- The soft grip surface on each fingertip and the thumb of a powered hand.
- It fits over a nylon peg, measured from the neck behind it: 9.0 mm across at the root, 8.2 mm at the end, 16.8 mm long, end edge rounded to 1.2 mm. It is bonded on.
- The neck is round there, 11.4 mm across, and the two should meet flush.
- It grips mostly with its side, about 14 mm from the neck, with up to 32 N. Cards, cups and pens must not slip.
- Handled all day in dry rooms; worn pads get replaced.
- 750 a year, one shape for all five digits.

Grip and wear call for rubber, and 750 equal pieces a year justify a simple mould. I choose chloroprene, pressed and cured in a two-plate tool that parts at the mouth, so there is no seam where the pad grips.

The pad is a thimble, 18 mm long. It starts at 11.4 mm to meet the neck and narrows to 10.6 mm, and the inside narrows with it. That slight taper, a little over 1° a side, helps the pad off the core and out of the cavity.

The wall is 1.17 mm all round: soft enough to settle on an edge, and thin enough that the peg behind it keeps the grip firm. The socket is 0.03 mm larger than the peg on every side, for the adhesive. The end is rounded to 2.4 mm outside and follows the peg inside, so the wall stays even there. A small dimple, 0.3 mm deep, marks the middle of the end.

CAD program (CadQuery, mm):

```python
"""Tip pad."""

import cadquery as cq

PAD_D, PAD_TIP_D, PAD_L, PAD_END_R, PAD_WALL, PAD_GLUE, PAD_DIMPLE = 11.4, 10.6, 18, 2.4, 1.2, 0.03, (1, 0.3)  # the dimple's radius and depth


def turned(profile):
    """The solid that an outline of (radius, z) gives about z."""
    return cq.Workplane("XZ").polyline(profile).close().revolve(360, (0, 0), (0, 1))


def thimble(inset):
    """The fingertip, or with an inset the peg under its pad."""
    top = PAD_L - inset
    part = (
        turned([(0, 0), (PAD_D / 2 - inset, 0), (PAD_TIP_D / 2 - inset, top), (0, top)])
        .faces(">Z")
        .edges()
        .fillet(PAD_END_R - inset)
    )
    if not inset:
        part = part.cut(turned([(0, PAD_L - PAD_DIMPLE[1]), (PAD_DIMPLE[0], PAD_L), (0, PAD_L)]))
    return part


result = thimble(0).cut(thimble(PAD_WALL - PAD_GLUE))
```
